A small underwater vehicle stands on two runners, which also hold its trim ballast. You have one runner, 400 a year.

From the runner's middle, two 6061 legs meet it between 113 and 133 mm fore and aft. They are 24 mm wide, saddled for a 55 mm round, and come down from the hull at 32 degrees to the vertical. Each end takes a plastic cap with a male M52 x 1 thread on a 10 mm spigot; the cap's shoulder belongs 214 mm from the middle. Inside, a 430 mm rod carries steel discs of 43 mm on spiders of 50.2 mm.

The runner must not add lift: air has to leave and water enter as soon as the vehicle is put in, and it must drain on the way out. It may be set down on one cap with 80 N, 240 mm from the middle. It works in salt and fresh water.

A sealed runner would float and lift the vehicle from below, so this one floods. It is drawn 6061-T6 tube, the legs' alloy, so that it can be welded to them. It is faced on a lathe. The threads and their reliefs are milled after the legs are welded on, so that the heat cannot pull them out of true; the whole frame is then anodised and powder-coated.

The outside is 55 mm to fit the saddles, and the bore is 51 mm, which passes the 50.2 mm spiders. Set down on one cap, the tube bends at the leg with 80 x 107 = 8,560 N mm; over 4,260 mm³ that is 2 MPa. Strength therefore does not set the 2 mm wall. The thread does: behind it lies a 2 mm wide relief of 52.3 mm, which leaves 1.35 mm of metal.

The M52 x 1 threads run 11 mm deep for the 10 mm spigots. Two 4 mm holes, 20 mm either side of the middle, go through both walls. Air leaves at the top while water enters below, and the lower openings drain it.

The model, in build123d:

```python
"""Skid tube. z runs along it from its middle, and y points up."""

from build123d import *

SKID_D = 55
SKID_HALF = 214
SKID_BORE, SKID_THREAD, SKID_SPIGOT = 51, 52, 10  # M52 x 1
SKID_THREAD_END = SKID_HALF - SKID_SPIGOT - 1
DRAIN_D, DRAIN_Y = 4, 20
RELIEF = 2  # behind the fine threads


def half_section(*corners):
    """Half the section of a round piece, through corners (diameter, z) or (diameter, z, chamfer)."""
    with BuildSketch(Plane.XZ) as section:
        with BuildLine():
            Polyline([(c[0] / 2, c[1]) for c in corners], close=True)
        make_face()
        for d, z, size in (c for c in corners if len(c) == 3):
            chamfer(section.vertices().sort_by_distance((d / 2, z))[0], size)
    return section.sketch


def band(bore, outside, z, width):
    """Half the section of a plain ring or groove."""
    return half_section((bore, z), (outside, z), (outside, z + width), (bore, z + width))


def radial(angle, radius, z):
    """A plane that touches a round piece, and looks outward."""
    out = Vector(1, 0, 0).rotate(Axis.Z, angle)
    return Plane(out * radius + Vector(0, 0, z), x_dir=(0, 0, 1), z_dir=out)


with BuildPart() as skid:
    revolve(half_section((SKID_D, 0), (SKID_D, SKID_HALF), (SKID_THREAD, SKID_HALF, 0.3), (SKID_THREAD, SKID_THREAD_END), (SKID_BORE, SKID_THREAD_END), (SKID_BORE, 0)), Axis.Z)
    revolve(band(0, SKID_THREAD + 0.3, SKID_THREAD_END - RELIEF, RELIEF), Axis.Z, mode=Mode.SUBTRACT)
    mirror(about=Plane.XY)
    with Locations(*[radial(90, SKID_D / 2, e * DRAIN_Y) for e in (-1, 1)]):  # air out above, water in below
        Hole(DRAIN_D / 2)

result = skid.part
```
